We need the undriven front wheel's rim for a tiny toy car; 200,000 a year. Measure from the tyre's inner face, outward positive.

The axle is 1.0 mm steel with a straight knurl of 1.05 mm, and its end lies at +1.5 mm. It turns with the wheel. The chassis bearing ends at −1.85 mm, and the wheel should stop 0.25 mm short of it.

The rubber tyre is 2.5 mm wide. It seats on 5.2 mm at both edges and has an internal groove for a 6.3 mm band. The groove starts 0.2 mm in from each face and reaches full depth 0.3 mm further on.

A child leaning on the car can put about 15 N on one wheel. The axle's cut end must not be reachable.

The hidden axle end calls for a blind bore, so the outer face stays closed with 1.0 mm of plastic over it. ABS, injection moulded in a two-plate tool, gives that and a spoked face in one shot.

The bore is 0.985 mm, so the knurl bites. A boss runs inward to −1.6 mm, which leaves the 0.25 mm gap and makes the bore 3.1 mm deep, enough to hold the wheel square. The boss thickens from 2.2 to 2.8 mm at its root, with a 0.3 mm fillet where it meets the wheel.

The 6.3 mm band fills the tyre's groove and keeps it from rolling off sideways. Eight spokes, 0.45 mm wide, stand in a shallow dish. Behind them the wheel is a solid 1.6 mm disc, so the spokes carry no load on their own. The hub cap ends flush with the tyre.

CAD program (build123d, mm):

```python
"""Front rim. z = 0 is the inner face; the spokes look toward +z."""

import math
from build123d import *

DRAFT = 0.6  # degrees, on the long faces of the mouldings
SLOPE = math.tan(math.radians(DRAFT))
BLEND_R = 0.3  # inside corners
LEAD_IN = 0.3  # chamfer at the mouth of a bore
WIDTH = 30
FRONT_TYRE_W = 2.5
FRONT_RIM_D, FRONT_DISH_D, FRONT_DISH_DEPTH = 5.2, 4.4, 0.9
FRONT_HUB_D, FRONT_HUB_SUNK, FRONT_CAP_D, FRONT_CAP_H = 2.1, 0.15, 1.1, 0.15
FRONT_BOSS_D, FRONT_BOSS_ROOT_D, FRONT_BOSS_L = 2.2, 2.8, 1.6
SPOKES = 8
SPOKE_W = 0.45
FRONT_BAND_D = 6.3
BAND_INSET = 0.2
BAND_RAMP = 0.3
DISH_DRAFT = 3
FRONT_WHEEL_Y = WIDTH / 2 - FRONT_TYRE_W
AXLE_D = 1.0
FRONT_AXLE_L = 28
AXLE_PRESS_D = AXLE_D - 0.015  # the rim's bore, into which the axle's knurl bites


def section(points):
    """A half section (radius, z), to be revolved about z."""
    with BuildSketch(Plane.XZ) as sketch:
        with BuildLine():
            Polyline(*points, close=True)
        make_face()
    return sketch.sketch


def press_bore(mouth, floor):
    """Half section of a blind bore for an axle's end."""
    r = AXLE_PRESS_D / 2
    return section([(0, mouth), (r + LEAD_IN, mouth), (r, mouth + LEAD_IN), (r, floor), (0, floor)])


def seat(rim_d, band_d, width, share=1):
    """Half section of a tyre's seat, from the inner face outward; share shrinks it to the tyre's free bore."""
    r, band, edge = share * rim_d / 2, share * band_d / 2, BAND_INSET + BAND_RAMP
    return [(r, 0), (r, BAND_INSET), (band, edge), (band - SLOPE * width, width - edge), (r, width - BAND_INSET), (r, width)]


def circles_at(part, z):
    """The round edges at that height, smallest first."""
    return part.edges().filter_by(GeomType.CIRCLE).filter_by_position(Axis.Z, z - 0.01, z + 0.01).sort_by(SortBy.RADIUS)


r, w = FRONT_RIM_D / 2, FRONT_TYRE_W
hub_top = w - FRONT_HUB_SUNK
with BuildPart() as rim:
    revolve(section([(0, -FRONT_BOSS_L), (FRONT_BOSS_D / 2, -FRONT_BOSS_L), (FRONT_BOSS_ROOT_D / 2, 0), *seat(FRONT_RIM_D, FRONT_BAND_D, w),
                     (FRONT_DISH_D / 2 + 0.05, w), (FRONT_DISH_D / 2 + 0.03, hub_top), (0, hub_top)]), Axis.Z)
    fillet(circles_at(rim, 0)[0], BLEND_R)
    with BuildSketch(Plane.XY.offset(hub_top)) as pockets:
        Circle(FRONT_DISH_D / 2)
        Circle(FRONT_HUB_D / 2, mode=Mode.SUBTRACT)
        with PolarLocations(r / 2, SPOKES):
            Rectangle(r, SPOKE_W, mode=Mode.SUBTRACT)
        fillet(pockets.vertices(), 0.1)
    extrude(amount=FRONT_HUB_SUNK - FRONT_DISH_DEPTH, taper=DISH_DRAFT, mode=Mode.SUBTRACT)
    with BuildSketch(Plane.XY.offset(hub_top)):
        Circle(FRONT_CAP_D / 2)
    extrude(amount=FRONT_CAP_H, taper=15)
    revolve(press_bore(-FRONT_BOSS_L, FRONT_AXLE_L / 2 - FRONT_WHEEL_Y), Axis.Z, mode=Mode.SUBTRACT)

result = rim.part
```
